The pinion drives a 300 t rail-bound machine along a toothed rack. The rack has module 40 and 20 degree flanks. It is 76.2 mm thick and lies flat on a sole plate, which is the datum for heights.

The drive's upright shaft stands 256 mm from the rack's pitch line. Its seat is 180 mm in diameter, from 8 to 84 mm above the sole plate, with two 45 mm keys opposite each other. The gearbox neck begins at 109 mm. Nothing may touch the sole plate.

Peak force at the teeth is 187 kN, in both directions, at about 20 rpm and 0.5 m/s. Scale falls into the mesh and grease is scarce. The rack's teeth are already 1 mm thin; total backlash should be 2 mm. Our hobs do not reach module 40. Six are needed each year.

Twelve teeth give a pitch radius of 240 mm, and a profile shift of 0.4 modules adds the other 16 to reach 256. The shift also avoids the undercut that twelve plain teeth would have.

Scale and poor lubrication call for a hard flank, so I use 450 HB wear plate, which needs no heat treatment. It is flame cut with stock, then teeth and bore are milled in one holding so that they run true. Three 9 mm holes take the screws that hold it down.

At 76.2 mm thick and 8 mm above the sole plate it meets 68 mm of the rack. Root stress is roughly 187,000 / (68.2 x 40) x 4.3 = 295 MPa, with 4.3 as the tooth form factor. Each tooth is 1 mm thin, which makes up the backlash. The bore is 0.16 mm under the shaft for a tight fit, with two keyways.

CAD program (CadQuery, mm):

```python
"""Travel pinion. Its teeth are finish milled, like the rack's, as no hob is so large. Z = 0 is its mid-height, 46.1 above the sole plate"""

from math import acos, cos, pi, radians, sin, tan
import cadquery as cq

T76 = 76.2
SNUG = 0.16
CLAMP_D = 9
CLAMP_LAND = 20
RACK_MODULE = 40
PINION_TEETH = 12
SHIFT = 0.4
TOOTH_RELIEF = 1
DRIVE_SHAFT = 180
DRIVE_KEY = 45


def ring(d, count, centre=(0, 0), start=0):
    """Points evenly round a circle."""
    return [(centre[0] + d / 2 * cos(a), centre[1] + d / 2 * sin(a)) for a in (radians(start + 360 * k / count) for k in range(count))]


def clamp_ring(d, centre=(0, 0), start=90):
    """Where three screws hold a piece down round a bore of that size."""
    return ring(d + 2 * CLAMP_LAND, 3, centre, start)


def tip_circle(module, teeth, shift):
    return module * (teeth + 2 * (0.95 + shift))


def gear_outline(module, teeth, shift, start=0, relief=TOOTH_RELIEF):
    """Involute teeth of 20 degrees, each flank as two arcs, with round roots; the first tooth points along the angle start."""
    pressure, pitch = radians(20), module * teeth / 2
    base, tip = pitch * cos(pressure), tip_circle(module, teeth, shift) / 2
    thick = module * (pi / 2 + 2 * shift * tan(pressure)) - relief
    involute = lambda r: tan(acos(base / r)) - acos(base / r)
    half = lambda r: thick / (2 * pitch) + involute(pitch) - involute(r)
    low = max(base, pitch - module * (1 - shift))
    root = min(pitch - module * (1.35 - shift), low - 0.45 * module)
    at = lambda r, a: (r * cos(a), r * sin(a))
    radii = [low + (tip - low) * (n / 4) ** 1.5 for n in range(5)]
    step = 2 * pi / teeth
    outline = cq.Workplane("XY").moveTo(*at(low, radians(start) - half(low)))
    for k in range(teeth):
        a = radians(start) + k * step
        up = [at(r, a - half(r)) for r in radii]
        down = [at(r, a + half(r)) for r in radii]
        outline = (
            outline.threePointArc(up[1], up[2])
            .threePointArc(up[3], up[4])
            .lineTo(*down[4])
            .threePointArc(down[3], down[2])
            .threePointArc(down[1], down[0])
            .threePointArc(at(root, a + step / 2), at(low, a + step - half(low)))
        )
    return outline.close()


def keyways(shaft_d, key, t):
    """Two, DIN 6885"""
    return cq.Workplane("XY").box(shaft_d + key / 2, key, t)


def travel_pinion_blank():
    holes = (
        cq.Workplane("XY")
        .circle((DRIVE_SHAFT - SNUG) / 2)
        .pushPoints(clamp_ring(DRIVE_SHAFT + 2 * DRIVE_KEY))
        .circle(CLAMP_D / 2)
        .extrude(T76 / 2, both=True)
    )
    return gear_outline(RACK_MODULE, PINION_TEETH, SHIFT).extrude(T76 / 2, both=True).cut(holes)


blank = travel_pinion_blank()
result = blank.cut(keyways(DRIVE_SHAFT, DRIVE_KEY, T76))
```
